Where a robot's wrist rolls on its forearm, a reducer is bolted to the forearm's Ø168 end face, and its bare steel flange and screws need a cover against coolant and knocks. From that face, the reducer has a flange of Ø146.96 up to 11 mm and a still body of Ø115 up to 20 mm; twelve M5 screws on Ø132 hold it, in threads 13 mm deep, and may pass through the cover too. The turning wrist begins at 22 mm with a face of Ø176. The joint passes 190 N m at peak and bends with about 160 N m, so nothing may loosen the screws' grip on the flange; 400 a year.

The cover shares the reducer's twelve screws and so becomes part of the clamped joint. That rules out plastic, which would creep under the heads. It is turned from thick aluminium tube, drilled and painted. Paint would creep too, so the step, the face that bears on the flange and the screws' counterbores are masked and stay bare.

A step of Ø147 drops over the flange with 0.04 mm of play and centres the ring. The ring bears on the flange's front, and its skirt ends 0.3 mm short of the forearm, so the full clamping force goes through the flange.

Under each sunk head 3.5 mm of aluminium is clamped, with the 11 mm flange below. The loads per screw are small: 4 × 160 / (12 × 0.132) = 404 N from bending, and 190 / 0.066 / 12 = 240 N to be held by friction.

The outside is Ø164, just inside the forearm's edge. The bore of Ø116 clears the still body by 0.5 mm. The ring is 19.7 mm long and ends 20 mm from the forearm's face, which leaves a 2 mm gap to the turning wrist.

Fitted dry, the ring would ward off knocks and splashes but not be tight: coolant would creep through the 0.3 mm gap to the flange's rim, and through the 2 mm gap to the screws' heads and down the 0.5 mm gap round the still body to the flange's front. So it is fitted with an oil-resistant silicone sealant, of a neutral-curing kind that doesn't attack the bare steel. A bead laid on the forearm's face round the flange, before the ring goes on, fills the 0.3 mm gap; what oozes out is wiped off. Once the screws are tight, and before the wrist goes on, more sealant fills the 0.5 mm gap and the counterbores over the heads, and is wiped flush to stay clear of the turning wrist. The faces that are clamped stay dry. To take the ring off, the sealant is first picked out of the screws' sockets.

CAD program (CadQuery, mm):

```python
"""J4 cover ring."""

import cadquery as cq

CLEAR = {3: 3.4, 4: 4.5, 5: 5.5, 6: 6.6, 8: 9, 10: 11, 12: 13.5}
COUNTERBORE = {4: 8, 5: 10, 6: 11, 8: 14, 10: 17.5, 12: 26}
WAVE_FLANGE, WAVE_THICK, WAVE_CIRCLE, WAVE_SCREW = 147, 11, 132, 5
WAVE_SCREWS = 12
RING_D, RING_LENGTH, RING_BORE, RING_SINK = 164, 20, 116, 5.5  # J4 cover ring

# on assembly, sealant fills the 0.3 under the skirt, the gap round the reducer's body and the counterbores
RING_OUTSIDE = [(RING_D / 2, 0.3), (RING_D / 2, RING_LENGTH - 1), (RING_D / 2 - 1, RING_LENGTH)]
RING_INSIDE = [
    (RING_BORE / 2 + 0.5, RING_LENGTH),
    (RING_BORE / 2, RING_LENGTH - 1),
    (RING_BORE / 2, WAVE_THICK),
    (WAVE_FLANGE / 2, WAVE_THICK),
    (WAVE_FLANGE / 2, 1),
    (WAVE_FLANGE / 2 + 0.7, 0.3),
]

ring = (
    cq.Workplane("XZ")
    .polyline(RING_OUTSIDE + RING_INSIDE)
    .close()
    .revolve(360, (0, 0, 0), (0, 1, 0))
    .faces(">Z")
    .workplane(origin=(0, 0, RING_LENGTH))
    .polarArray(WAVE_CIRCLE / 2, 180 / WAVE_SCREWS, 360, WAVE_SCREWS)
    .cboreHole(CLEAR[WAVE_SCREW], COUNTERBORE[WAVE_SCREW], RING_SINK)
)

result = ring
```
